This part joins the four arms of a spraying drone to its load; 4,000 are built a year. From its centre at the lower edge, x forward and z up, the 50 mm arm tubes pass (±206, ±255, 39), head 42.5 degrees from the x axis, rise 1 degree and reach 113 mm further in. Each rotor lifts up to 470 N, 713 mm outboard of its point.

A 2 mm floor plate closes the underside and can carry tension. Latches for the 50 kg load bolt to the flanks at y = ±178, by M5 screws at x = ±26, z = 20 and 58. A nose tray meets the front at x = 115 and a tray with 13.4 kg of batteries the rear at x = -115. Carrying handles stand on the deck at z = 80. Power wiring lies inside, sheltered from spray, and must be reached from above.

At 4,000 a year, one A380 die casting replaces a stack of plates and clamps. It is a box 80 mm deep, open below so that the core draws, with 2.5 mm side walls at the corners and a 3 mm deck.

Each arm puts 470 × 0.747 = 351 N m into its corner. The tube sits in the end wall and in an inner bulkhead 74 mm behind it, which take about 5.2 and 4.7 kN. Both seats are bored in line at 50.2 mm, which leaves 0.1 mm all round for adhesive, and a 6 mm cross bolt backs it up.

The open underside would spread under lift, so two M5 threads under each cheek of every corner, sixteen in all, tie in the floor plate. Ribs inside give the latch, nose and tray screws their depth of thread without thick walls. A milled hatch, 156 mm square, gives access to the wiring.

The part in build123d (millimetres):

```python
"""Centre frame. x is forward, y left, z up; the lower edge, the brief's z = 0, lies at z = 498 here."""

import math
from collections import namedtuple
from functools import cache
from build123d import *

X, Y, Z = Vector(1, 0, 0), Vector(0, 1, 0), Vector(0, 0, 1)
DRAFT = 1
PITCH = {3: 0.5, 4: 0.7, 5: 0.8, 6: 1, 8: 1.25, 10: 1.5, 12: 1.75}  # ISO 261 coarse
CORNERS = [(1, 1), (-1, 1), (-1, -1), (1, -1)]
FRONT, REAR = (0, 3), (1, 2)
ROOT = (206, 255, 537)
HEADING = 42.5
DIHEDRAL = 1
BOND_SEAT = 50.2
ARM_BOLT_S = -54
ARM_BOLT_D = 6
FRAME_X, FRAME_Y, BLOCK_S, BLOCK_T, BULKHEAD_S = 115, 178, -32, 44, -108
FRAME_Z, DECK_Z, PLATEAU_Z, FRAME_WALL, FRAME_TOP = 498, 578, 584, 2.5, 3
HATCH = 78
EARS, EAR_D = [(184, 168), (57, 184)], 16
ROOT_SCREW_ST, ROOT_RIB_R, ROOT_THREAD = [(-38, 38), (-74, 39)], 6.2, 11  # the floor ties the arm roots together, by two M5 screws under each cheek
ANTENNA_ST, ANTENNA_CIRCLE = (-77, 0), 22
ANTENNA_WAY, AERIAL_NOTCH_T = 13, -32  # the SMA plug passes a notch in the bulkhead and a hole in the deck
COVER_S, COVER_SCREWS = -113, [(39, -16), (39, 16), (-34, 0)]
SEAM_S = -148
SEAM_SCREW_T = 29
HANDLE_Y = 110
HANDLE_SCREW = (72, 16)
LATCH_SCREWS = [(x, z) for x in (-26, 26) for z in (20, 58)]
DECK_SCREWS = [(-106, -50), (-106, 50), (98, -107), (98, 107)]
NOSE_SCREWS = [(y, z) for y in (-54, 54) for z in (515, 562)]
TRAY_SCREWS = [(s * y, z) for s in (1, -1) for y, z in ((92, 508), (92, 542), (18, 542))]
PACK_Y = 74
PACK_PORT_Z = 526
PACK_PORT_D = 25
Drilling = namedtuple("Drilling", "at along d depth tap thread ream flat", defaults=(0, 0, False, False))


def sin(angle):
    return math.sin(math.radians(angle))


def cos(angle):
    return math.cos(math.radians(angle))


def tan(angle):
    return math.tan(math.radians(angle))


def level(z):
    """The sketch plane (x, y) at a height."""
    return Plane.XY.offset(z)


def across(x):
    """The sketch plane (y, z) at a station."""
    return Plane.YZ.offset(x)


def outline(points, plane):
    """A sketch through corners (u, v) or (u, v, radius)."""
    spots, ends = [Vector(*p[:2]) for p in points], []
    for k, (spot, point) in enumerate(zip(spots, points)):
        radius = point[2] if len(point) > 2 else 0
        back, on = (spots[k - 1] - spot).normalized(), (spots[(k + 1) % len(spots)] - spot).normalized()
        half = back.get_angle(on) / 2
        ends.append([spot + back * radius / tan(half), spot + (back + on).normalized() * (radius / sin(half) - radius), spot + on * radius / tan(half)] if radius > 0 else [spot])
    edges = []
    for here, there in zip(ends, ends[1:] + ends[:1]):
        if len(here) == 3:
            edges.append(Edge.make_three_point_arc(*here))
        if (there[0] - here[-1]).length > 1e-6:
            edges.append(Edge.make_line(here[-1], there[0]))
    return plane * Face(Wire(edges))


def inset(points, by):
    """The corners of an outline that lies so far inside another."""
    spots = [Vector(*p[:2]) for p in points]
    turn = math.copysign(1, sum(a.cross(b).Z for a, b in zip(spots, spots[1:] + spots[:1])))
    moved = []
    for k, (spot, point) in enumerate(zip(spots, points)):
        a, b = (spot - spots[k - 1]).normalized(), (spots[(k + 1) % len(spots)] - spot).normalized()
        to = spot + Z.cross(a + b) * (turn * by / (1 + a.dot(b)))
        radius = max(point[2] - by * math.copysign(1, turn * a.cross(b).Z), 0) if len(point) > 2 and point[2] else 0
        moved.append((to.X, to.Y, radius))
    return moved


def oblong(u0, u1, v0, v1, radius=0):
    return [(u0, v0, radius), (u1, v0, radius), (u1, v1, radius), (u0, v1, radius)]


def centred(length, width, radius=0):
    return oblong(-length / 2, length / 2, -width / 2, width / 2, radius)


def about_u(half):
    """A half outline, completed by its image in the first axis."""
    return [*half, *((p[0], -p[1], *p[2:]) for p in half[::-1])]


def about_v(half):
    """A half outline, completed by its image in the second axis."""
    half = [p for p in half if p[0]]
    return [*half, *((-p[0], *p[1:]) for p in half[::-1])]


def circle_of(radius, count, first=0):
    return [(radius * cos(first + 360 * k / count), radius * sin(first + 360 * k / count)) for k in range(count)]


def pad(sketch, way, draft=0, mode=Mode.ADD):
    """Extrudes a sketch by a vector; with draft it narrows on the way."""
    extrude(sketch if sketch.normal_at().dot(way) > 0 else Face(sketch.mirror(Plane(sketch)).wrapped), way.length, dir=way.normalized(), taper=draft, mode=mode)


def cut(sketch, way, draft=0):
    pad(sketch, way, draft, Mode.SUBTRACT)


def post(d, at, way, draft=0, mode=Mode.ADD):
    turned([(0, 0), (d / 2, 0), (d / 2 - way.length * tan(draft), way.length), (0, way.length)], at, way, mode)


def well(d, at, way, draft=0):
    post(d, at, way, draft, Mode.SUBTRACT)


def turned(points, at=(0, 0, 0), way=Z, mode=Mode.ADD):
    """Revolves corners (radius, height) about an axis."""
    way = way.normalized()
    out = Plane(at, z_dir=way).x_dir.rotate(Axis((0, 0, 0), way), 37)
    revolve(outline(points, Plane(at, x_dir=out, z_dir=out.cross(way))), Axis(at, way), mode=mode)


def drilled(at, along, d, depth):
    return Drilling(Vector(at), along, d, depth)


def reamed(at, along, d, depth):
    return Drilling(Vector(at), along, d, depth, ream=True)


def tapped(at, along, size, thread):
    return Drilling(Vector(at), along, round(size - PITCH[size], 1), thread + 2.5 * PITCH[size], size, thread)


def drill(holes):
    """Cuts holes as drill, reamer, spot facer and tap leave them."""
    tools = []
    for hole in holes:
        mouth = [(hole.tap / 2, -1), (hole.tap / 2, hole.thread), (hole.d / 2, hole.thread)] if hole.tap else [(hole.d / 2, -1)]
        with BuildPart(mode=Mode.PRIVATE) as tool:
            turned([(0, -1), *mouth, (hole.d / 2, hole.depth), (0, hole.depth + (0 if hole.flat else 0.3 * hole.d))], hole.at, hole.along)
        tools.append(tool.part)
    for tool in tools:
        add(tool, mode=Mode.SUBTRACT)


def on_arm(s, t):
    """Where a point of the front left arm lies in plan."""
    return ROOT[0] + s * cos(HEADING) - t * sin(HEADING), ROOT[1] + s * sin(HEADING) + t * cos(HEADING)


def point(place, *at):
    return (place * Pos(*at)).position


def heading(place, way):
    return point(place, *way) - place.position


HANDS = [sx * sy for sx, sy in CORNERS]  # 1: the rotor turns anticlockwise and the arm folds to its left
HEADINGS = [sy * (HEADING if sx > 0 else 180 - HEADING) for sx, sy in CORNERS]
BLOCKS = [Pos(sx * ROOT[0], sy * ROOT[1], 0) * Rot(0, 0, turn) for (sx, sy), turn in zip(CORNERS, HEADINGS)]
ARMS = [block * Pos(0, 0, ROOT[2]) * Rot(0, -DIHEDRAL, 0) for block in BLOCKS]
ARM_BOLT_Z = ROOT[2] + ARM_BOLT_S * sin(DIHEDRAL)
CHEEK_T = BLOCK_T - (ARM_BOLT_Z - FRAME_Z) * tan(DRAFT)
CHEEKS = [block * Pos(0, hand * CHEEK_T, ARM_BOLT_Z) * Rot(-hand * (90 - DRAFT), 0, 0) for block, hand in zip(BLOCKS, HANDS)]
SIDES = [Rot(0, 0, 0), Rot(0, 0, 180)]
FLANKS = [side * Pos(0, FRAME_Y, FRAME_Z) * Rot(DRAFT, 0, 0) for side in SIDES]
HANDLES = [side * Pos(0, HANDLE_Y, DECK_Z) * Rot(-DRAFT, 0, 0) for side in SIDES]
ANTENNAS = [BLOCKS[k] * Pos(*ANTENNA_ST, PLATEAU_Z) for k in FRONT]
FORWARD, REARWARD = Vector(cos(DRAFT), 0, sin(DRAFT)), Vector(-cos(DRAFT), 0, sin(DRAFT))


def on_end_wall(sx, y, z):
    """A point of the frame's front or rear face."""
    return Vector(sx * (FRAME_X - (z - FRAME_Z) * tan(DRAFT)), y, z)


def frame_plan(wall=0.0, end=0.0, flank=0.0, front=0.0, notch=14):
    """The frame's outline, or with wall thicknesses that of its room."""
    s, t, x, y = BLOCK_S - end, BLOCK_T - wall, FRAME_X - front, FRAME_Y - flank
    inner, outer = on_arm(s, -t), on_arm(s, t)
    quarter = [(x, inner[1] - (inner[0] - x) * tan(HEADING), notch), (*inner, 9 - wall), (*outer, 9 - wall), (outer[0] - (outer[1] - y) / tan(HEADING), y, notch)]
    return about_u(about_v(quarter))


FLOOR_SCREWS = [(sx * x, sy * y) for sx, sy in CORNERS for x, y in EARS]
ROOT_SCREWS = [tuple(point(block, s, side * t, 0))[:2] for block in BLOCKS for side in (1, -1) for s, t in ROOT_SCREW_ST]
HANDLE_SCREWS = [(s * HANDLE_SCREW[0], HANDLE_SCREW[1]) for s in (1, -1)]
ANTENNA_SCREWS = circle_of(ANTENNA_CIRCLE, 3, 60)
EAR_H = 6
DECK_TAPS = [*((x, y, 4) for x, y in DECK_SCREWS), *((*tuple(point(handle, x, y, 0))[:2], 5) for handle in HANDLES for x, y in HANDLE_SCREWS)]
FRAME_HOLES = [
    *(tapped((x, y, FRAME_Z), Z, 4, EAR_H + 1.5) for x, y in FLOOR_SCREWS),
    *(tapped((x, y, FRAME_Z), Z, 5, ROOT_THREAD) for x, y in ROOT_SCREWS),
    *(tapped((x, y, DECK_Z), -Z, 4, 10) for x, y in DECK_SCREWS),
    *(tapped(point(handle, x, y, 0.28), heading(handle, -Z), 5, 10) for handle in HANDLES for x, y in HANDLE_SCREWS),
    *(tapped(point(block, SEAM_S, s * SEAM_SCREW_T, DECK_Z), -Z, 3, 8) for block in BLOCKS for s in (1, -1)),
    *(tapped(point(antenna, x, y, 0), -Z, 4, 8) for antenna in ANTENNAS for x, y in ANTENNA_SCREWS),
    *(drilled(antenna.position, -Z, ANTENNA_WAY, 7) for antenna in ANTENNAS),
    *(reamed(point(block, ARM_BOLT_S, s * CHEEK_T, ARM_BOLT_Z), heading(block, -Y * s), ARM_BOLT_D, 7) for block in BLOCKS for s in (1, -1)),
    *(tapped(point(cheek, COVER_S + u, v, 0), heading(cheek, -Z), 4, 9) for cheek in CHEEKS for u, v in COVER_SCREWS),
    *(tapped(point(flank, x, 0, z), heading(flank, -Y), 5, 11) for flank in FLANKS for x, z in LATCH_SCREWS),
    *(tapped(on_end_wall(1, y, z), -FORWARD, 5, 11) for y, z in NOSE_SCREWS),
    *(tapped(on_end_wall(-1, y, z), -REARWARD, 5, 11) for y, z in TRAY_SCREWS),
    *(drilled(on_end_wall(-1, s * PACK_Y, PACK_PORT_Z), -REARWARD, PACK_PORT_D, 6) for s in (1, -1))]
SCREW_RIBS = [  # plan and lowest screw of the ribs behind the latches, the nose and the tray
    *((oblong(x - 6, x + 6, s * (FRAME_Y - 8), s * FRAME_Y, 2), FRAME_Z + z) for s in (1, -1) for x, z in LATCH_SCREWS[::2]),
    *((oblong(s * (FRAME_X - 8), s * FRAME_X, y - 6, y + 6, 2), min(z for v, z in screws if v == y)) for s, screws in ((1, NOSE_SCREWS), (-1, TRAY_SCREWS)) for y in dict(screws))]
HATCH_PLAN = centred(2 * HATCH, 2 * HATCH, 16)
WINDOW = [(-40, FRAME_Z - 1), (40, FRAME_Z - 1), (36, 548, 8), (-36, 548, 8)]  # the computer's leads pass here


@cache
def frame_casting():
    height = DECK_Z - FRAME_Z
    with BuildPart() as frame:
        pad(outline(frame_plan(), level(FRAME_Z)), Z * height, DRAFT)
        chamfer(frame.edges().group_by(Axis.Z)[-1], 6)
        for block in BLOCKS:
            pad(block * outline(oblong(-114, BLOCK_S - 8.5, -35.5, 35.5, 12), level(DECK_Z)), Z * (PLATEAU_Z - DECK_Z), 45)
        for k in REAR:  # blank seats where the front corners carry the antennas
            post(54, point(BLOCKS[k], *ANTENNA_ST, PLATEAU_Z), Z * 1, 20)
        for x, y in FLOOR_SCREWS:
            post(EAR_D, (x, y, FRAME_Z), Z * EAR_H, 3)
        with BuildPart(mode=Mode.SUBTRACT) as room:
            pad(outline(frame_plan(FRAME_WALL, 4, 3.4, 3), level(FRAME_Z)), Z * (height - FRAME_TOP), 1.2)
            chamfer(room.edges().group_by(Axis.Z)[-1], 4)
            for block in BLOCKS:
                pad(block * outline(oblong(-103, BLOCK_S - 12, -31, 31, 8), level(DECK_Z - FRAME_TOP)), Z * 4, 30)
                with BuildPart(mode=Mode.SUBTRACT):  # the bulkhead that carries the tube's inner end
                    pad(block * outline(oblong(BULKHEAD_S - 2.8, BULKHEAD_S + 2.8, -BLOCK_T - 2, BLOCK_T + 2), level(DECK_Z)), -Z * height, 1.1)
            for block, hand in zip(BLOCKS, HANDS):  # ribs behind the flank covers' screws and over the root screws
                u, v = COVER_SCREWS[2]
                rib = oblong(COVER_S + u - 5, COVER_S + u + 5, hand * (BLOCK_T - 8), hand * BLOCK_T, 2)
                cut(block * outline(rib, level(DECK_Z)), -Z * (DECK_Z - ARM_BOLT_Z - v + 5), 1.2)
                for side in (1, -1):
                    for s, t in ROOT_SCREW_ST:
                        rib = oblong(s - ROOT_RIB_R, s + ROOT_RIB_R, side * (t - ROOT_RIB_R), side * (BLOCK_T + ROOT_RIB_R), 5.5)
                        cut(block * outline(rib, level(DECK_Z)), -Z * height, 1.2)
            for rib, lowest in SCREW_RIBS:
                cut(outline(rib, level(DECK_Z)), -Z * (DECK_Z - lowest + 6), 1.2)
            for x, y, size in DECK_TAPS:
                well(12, (x, y, DECK_Z), -Z * 7, 5)
            for block in BLOCKS:
                for s in (1, -1):
                    well(8, point(block, SEAM_S, s * SEAM_SCREW_T, DECK_Z), -Z * 5, 5)
        for x, y in ROOT_SCREWS:  # cored leads for the taps
            well(3.7, (x, y, FRAME_Z), Z * 9, 3)
        for k in FRONT:
            t = AERIAL_NOTCH_T * HANDS[k]
            cut(BLOCKS[k] * outline([(t - 7, FRAME_Z), (t + 7, FRAME_Z), (t + 5, FRAME_Z + 11, 4), (t - 5, FRAME_Z + 11, 4)], across(BULKHEAD_S - 4)), heading(BLOCKS[k], X) * 8)
        cut(outline(WINDOW, across(FRAME_X - 8)), X * 10)
        cut(outline(inset(HATCH_PLAN, 0.5), level(DECK_Z)), -Z * FRAME_TOP, 3)
    return frame.part


with BuildPart() as frame:
    add(frame_casting())
    cut(outline(HATCH_PLAN, level(DECK_Z)), -Z * FRAME_TOP)
    for arm in ARMS:
        well(BOND_SEAT, point(arm, BLOCK_S + 2, 0, 0), heading(arm, X) * (BULKHEAD_S - BLOCK_S - 7))
    drill(FRAME_HOLES)

result = frame.part
```
